This is the floor of a small line-following toy robot (41 g). Sizes in mm from the floor under its middle: x left, y back, z up.

- Two motors, 7 × 14, axes x ±10.5, z 8.2, front faces y −6.5, shafts forward, with worms 3 across that reach y −14.2. A sprung bridge, held by the board's rear screw, presses both motors down at y −4.4 and 0.
- Two wheels, axis y −11.5, z 4.5: tyres 9 × 2 at x ±13.9, gear teeth 5.4 across at x ±9.2 to ±12.1, a drum 5.2 across from there to the tyre, on 1.5 × 10 pins at z 4.4, knurled 1.7 across near their outer ends.
- Circuit board, underside z 9, screws at (0, −17.8) and (0, −2.2), the latter with a 3.6 hole in the board for a boss. Under it, a switch 9 × 3.6 at (0, 5.2), and infrared parts of 3 mm at x ±3.7 and ±8.3, y −17.8, tips z 3.8, shielded from each other.
- Rear skid: 2.6 peg at (0, 20), shoulder z 4.6.
- Shell: oval room 45 × 47.4 about y 1.2; side slots z 5.8 to 7.25 outside x ±19.8; ledges at nose and tail, underside z 6.15.
- 136 N from above; carpet fluff.
- 200,000 a year.

Most of these neighbours need a seat in the same floor, so one moulding holds them all and their positions do not add up errors. Black ABS that blocks infrared also serves as the light shield: each optical part stands in its own 3.2 mm well, which ends 0.1 mm below the lens tips.

The pan is 1.5 mm thick, from z 4.6 to 6.1. Wings 1.1 mm thick run in the shell's slots. The motors reach down to z 4.7, into the pan's own thickness, so each gets a trough with a 1.2 mm wall, which also stiffens the floor.

A trough runs into a guard round the gear teeth. The guard and the wheel's drum keep fluff out from below, and the guard's underside is 0.6 mm above the floor, so under 136 N it lands and relieves tyre and pin. Above the pan the worm stands open toward the tyre, 0.9 mm away, so fluff that the tyre carries up can still reach it; a run on carpet must show whether the drive jams. A cross rib ties the two sides together.

The mould opens vertically. Only the pins' seats lie across that direction, so a side core on each flank forms them, and the pins are pressed in the same way.

CAD program (CadQuery, mm):

```python
"""Chassis."""

from math import radians, tan
import cadquery as cq

BOTH = (1, -1)
wall, rib = 1.2, 1.1
draft = 1
core_draft = 0.6  # bosses, pockets and rails
shut_draft = 3  # openings in which steel shuts on steel
play, lead_in = 0.1, 0.3
fit = 0.2  # clearance across a seat, twice what a moulding strays
far = 30  # past every wall
pilot_d = 1.35
boss_d, tube_d = 3.4, 5.4
led_d = 3
led_flange_d = 3.8
led_flange = 1
base_y, base_width, base_length, base_wall = 1.2, 47.6, 50, 1.3
corner_x, corner_y, corner_r = 6.2, 7.9, 16.1
rail_x = 19.8
wheel_x = 13.9
wheel_y = -11.5
tyre_d = 9
tyre_width = 2
module = 0.3
wheel_teeth = 16
mesh_allowance = 0.1
gear_x = 10.5
gear_d = module * (wheel_teeth + 2)
worm_pitch_d = 2.4
axle_d = 1.5
axle_end = 7.3
axle_play = 0.2
motor_d = 7
motor_length = 14
motor_y = -6.5
axle_z = tyre_d / 2
pin_z = axle_z - axle_play / 2  # the robot's weight rests each pin on the bottom of its wheel's bore
motor_z = axle_z + (module * wheel_teeth + worm_pitch_d) / 2 + mesh_allowance
pan_z, pan, pan_gap, wing_length, tail_y = 4.6, 1.5, 0.2, 23, 24.2  # the tail is flat, so that the gate's scar clears the shell
pan_top = pan_z + pan
inner_cheek, outer_cheek, cheek_r = (6.1, 8.7), (15.6, 17.4), 2.2  # from and to, in x
wheel_gap = 0.5
tyre_side = wheel_x - tyre_width / 2 - wheel_gap
gear_gap, guard = 0.3, 0.9  # a guard shuts each worm wheel in, and meets the floor when the toy is leant on
cradle_ys, cradle_rise, stop_z = (-4.4, 0), 0.2, 7.4
skid_y = 20
skid_peg_d = 2.6
rest_x, rest_y, rest_length = 6.2, 13.5, 10  # ribs under the board's sockets
retainer_y = sum(cradle_ys) / 2
bump_x, bump_y, bump_z, bump_d = 11, 14, 1.2, 4.6
board_z, board_thickness = 9, 0.8
board_top = board_z + board_thickness
sensor_x = 3.7
emitter_x = 8.3
sensor_y = -17.8
shield_z, shield_wall = 3.7, 0.9
switch_y = 5.2
switch_body = (9, 3.6, 3.5)


def slope(angle):
    return tan(radians(angle))


def post(x, y, d, start, end, taper=core_draft):
    """A round post or hole along Z, d across at start and narrower toward end."""
    length = abs(end - start)
    cone = cq.Solid.makeCone(d / 2, d / 2 - length * slope(taper), length, cq.Vector(x, y, start), cq.Vector(0, 0, end - start))
    return cq.Workplane(obj=cone)


def block(x, y, width, height, start, end, taper=core_draft, corner=0):
    """A rectangular block or pocket along Z, width by height at start and narrower toward end."""
    length = abs(end - start)
    if taper < 0:
        grow = length * slope(-taper)
        return block(x, y, width + 2 * grow, height + 2 * grow, end, start, -taper, corner and corner + grow)
    section = cq.Sketch().rect(width, height)
    if corner:
        section = section.vertices().fillet(corner).reset()
    foot = cq.Plane((x, y, start), (1, 0, 0), (0, 0, end - start))
    return cq.Workplane(foot).placeSketch(section).extrude(length, taper=taper)


def crosswise(y, z, d, start, end):
    """A cylinder along X."""
    return cq.Workplane("YZ", origin=(start, y, z)).circle(d / 2).extrude(end - start)


def lengthwise(x, z, d, start, end):
    """A cylinder along Y."""
    return cq.Workplane("XZ", origin=(x, start, z)).circle(d / 2).extrude(start - end)


def pilot(x, y, start, end):
    """The pilot hole of a tapping screw, with its lead-in."""
    mouth = start + (lead_in if end > start else -lead_in)
    return post(x, y, pilot_d, start, end, core_draft / 2).union(post(x, y, pilot_d + lead_in, start, mouth, 30))


def base_plan(inset, z):
    """The oval, as flank, corner and nose arcs that run into each other."""
    a, b = base_width / 2, base_length / 2
    flank_r = ((a - corner_x) ** 2 + corner_y**2 - corner_r**2) / (2 * (a - corner_x - corner_r))
    nose_r = ((b - corner_y) ** 2 + corner_x**2 - corner_r**2) / (2 * (b - corner_y - corner_r))
    corner = cq.Vector(corner_x, corner_y)
    p, q = (
        corner + (corner - centre).normalized() * (corner_r - inset)
        for centre in (cq.Vector(a - flank_r, 0), cq.Vector(0, b - nose_r))
    )
    plan = (
        cq.Workplane("XY", origin=(0, base_y, z))
        .moveTo(p.x, -p.y)
        .threePointArc((a - inset, 0), (p.x, p.y))
    )
    for point in ((q.x, q.y), (-q.x, q.y), (-p.x, p.y), (-p.x, -p.y), (-q.x, -q.y), (q.x, -q.y), (p.x, -p.y)):
        plan = plan.tangentArcPoint(point, relative=False)
    return plan.close()


def motor_room(hand, lift):
    """A seat that is a little wider and longer than the motor, and so far above its axis."""
    return lengthwise(hand * gear_x, motor_z + lift, motor_d + fit, motor_y, motor_y + motor_length + fit)


def gear_well(hand):
    """The room of a worm wheel inside its guard, open toward the tyre and upward."""
    d = gear_d + 2 * gear_gap
    return (
        block(hand * (inner_cheek[1] + wheel_x) / 2, wheel_y, wheel_x - inner_cheek[1], d, start=pan_top, end=axle_z - d / 2)
        .faces("<Z")
        .edges("|X")
        .fillet(d / 2 - play)
    )


def bump(hand, inset=0):
    """A round-nosed bump under the pan, or the hollow in it."""
    r, top = bump_d / 2 - inset, pan_top if inset else pan_z
    nose = post(hand * bump_x, bump_y, 2 * r, start=top, end=bump_z + inset, taper=2 * draft)
    return nose.faces("<Z").edges().fillet(r - lead_in)


def axle_way(hand):
    """The pin's seat in both cheeks, and its way in from the side."""
    seat = crosswise(wheel_y, pin_z, axle_d, hand * axle_end, hand * far)
    entry = crosswise(wheel_y, pin_z, axle_d + lead_in, hand * outer_cheek[1], hand * far)
    mouth = cq.Solid.makeCone(
        (axle_d + lead_in) / 2, axle_d / 2, lead_in, cq.Vector(hand * outer_cheek[1], wheel_y, pin_z), cq.Vector(-hand, 0, 0)
    )
    return seat.union(entry).union(cq.Workplane(obj=mouth))


def chassis_bores():
    """What is sunk into the chassis from above: the wells of emitters and sensors, the motors' troughs, the bumps' hollows and two pilots."""
    bores = [pilot(0, sensor_y, start=board_z, end=shield_z), pilot(0, retainer_y, start=board_top - fit, end=pan_z)]
    for hand in BOTH:
        bores += [motor_room(hand, fit / 2), bump(hand, rib)]
        for x in (sensor_x, emitter_x):
            well = post(hand * x, sensor_y, led_d + fit, start=shield_z, end=board_z, taper=-core_draft)
            flange = post(hand * x, sensor_y, led_flange_d + fit, start=board_z - led_flange - fit, end=board_z, taper=-draft)
            bores.append(well.union(flange))
    return bores


def make_chassis():
    """Floor pan in black, infrared-tight ABS, with the light shield, the wheels' cheeks and guards, the motors' troughs and the board's posts."""
    pan_width = 2 * (rail_x - 2 * play)
    shield_d = led_flange_d + fit + 2 * shield_wall
    wall_x, wall_y = inner_cheek[1] - rib / 2, wheel_y - gear_d / 2 - gear_gap - rib / 2
    motor_end = motor_y + motor_length + fit
    under_pan = block(0, 0, 2 * far, 2 * far, start=pan_z, end=-far, taper=0)

    # pan, and the wings that run in the rails of the base
    chassis = (
        base_plan(base_wall + pan_gap, pan_z)
        .extrude(pan)
        .intersect(block(0, tail_y - far, pan_width, 2 * far, start=pan_z, end=pan_top, taper=0))
    )
    wings = (
        base_plan(base_wall + pan_gap, pan_top)
        .extrude(rib)
        .intersect(block(0, base_y, 2 * far, wing_length, start=pan_top, end=pan_top + rib, taper=0))
        .cut(block(0, 0, pan_width - 2 * rib, 2 * far, start=pan_top, end=pan_top + rib, taper=0))
    )
    chassis = chassis.union(wings)

    # light shield, cross rib, board posts, the window of the switch and the hole of the skid
    for end, d in ((board_z, shield_d), (shield_z, shield_d - 2 * lead_in)):
        chassis = chassis.union(block(0, sensor_y, 2 * emitter_x + d, d, start=pan_top, end=end, corner=d / 2 - play))
    slot = [size + 2 * wheel_gap for size in switch_body[:2]]
    chassis = (
        chassis.union(block(0, wheel_y, 2 * wall_x, rib, start=pan_top, end=board_z))
        .union(post(0, retainer_y, tube_d, start=pan_top, end=board_z))
        .union(post(0, retainer_y, boss_d, start=board_z, end=board_top - fit, taper=shut_draft))
        .cut(block(0, switch_y, *slot, start=pan_top, end=pan_z, taper=-shut_draft))
        .cut(post(0, skid_y, skid_peg_d + play, start=pan_top, end=pan_z, taper=-2 * shut_draft))
    )

    for hand in BOTH:
        # guard of the worm wheel; one wall over it stops the motor, the other the worm's end
        pod = crosswise(wheel_y, axle_z, gear_d + 2 * (gear_gap + guard), hand * (inner_cheek[1] - rib), hand * tyre_side)
        chassis = (
            chassis.union(pod.intersect(under_pan))
            .union(block(hand * wall_x, (wall_y + motor_y) / 2, rib, motor_y - wall_y, start=pan_top, end=board_z))
            .union(block(hand * (wall_x + tyre_side - rib / 2) / 2, wall_y, tyre_side - wall_x + rib / 2, rib, start=pan_top, end=board_z))
        )

        # trough of the motor, which runs into the guard; cheeks and window of the wheel
        trough = lengthwise(hand * gear_x, motor_z, motor_d + 2 * wall, motor_y - rib - guard / 2, motor_end + rib)
        chassis = chassis.union(trough.intersect(under_pan))
        for start, end in (inner_cheek, outer_cheek):
            chassis = chassis.union(crosswise(wheel_y, pan_z, 2 * cheek_r, hand * start, hand * end))
        opening = (hand * (tyre_side + outer_cheek[0]) / 2, wheel_y, outer_cheek[0] - tyre_side, tyre_d + 2 * wheel_gap)
        notch = (hand * (outer_cheek[1] + far / 2), wheel_y, far, axle_d + 2 * lead_in)
        chassis = (
            chassis.cut(gear_well(hand))
            .cut(block(*opening, start=pan_top, end=0, taper=-core_draft))
            .cut(block(*notch, start=pan_top, end=pan_z, taper=0))
            .cut(axle_way(hand))
        )

        # cradles and rear stop of the motor
        for y in cradle_ys:
            chassis = chassis.union(block(hand * gear_x, y, motor_d + 2 * rib, rib, start=pan_top, end=motor_z + cradle_rise))
        chassis = chassis.cut(
            block(hand * gear_x, motor_y + motor_length / 2, motor_d + fit, motor_length, start=motor_z + fit / 2, end=board_top, taper=-shut_draft)
        ).union(block(hand * gear_x, motor_end + rib / 2, motor_d / 2, rib, start=pan_top, end=stop_z))

        # rest of the board, and the bump
        chassis = chassis.union(block(hand * rest_x, rest_y, rib, rest_length, start=pan_top, end=board_z)).union(bump(hand))

    for bore in chassis_bores():
        chassis = chassis.cut(bore)
    return chassis


result = make_chassis()
```
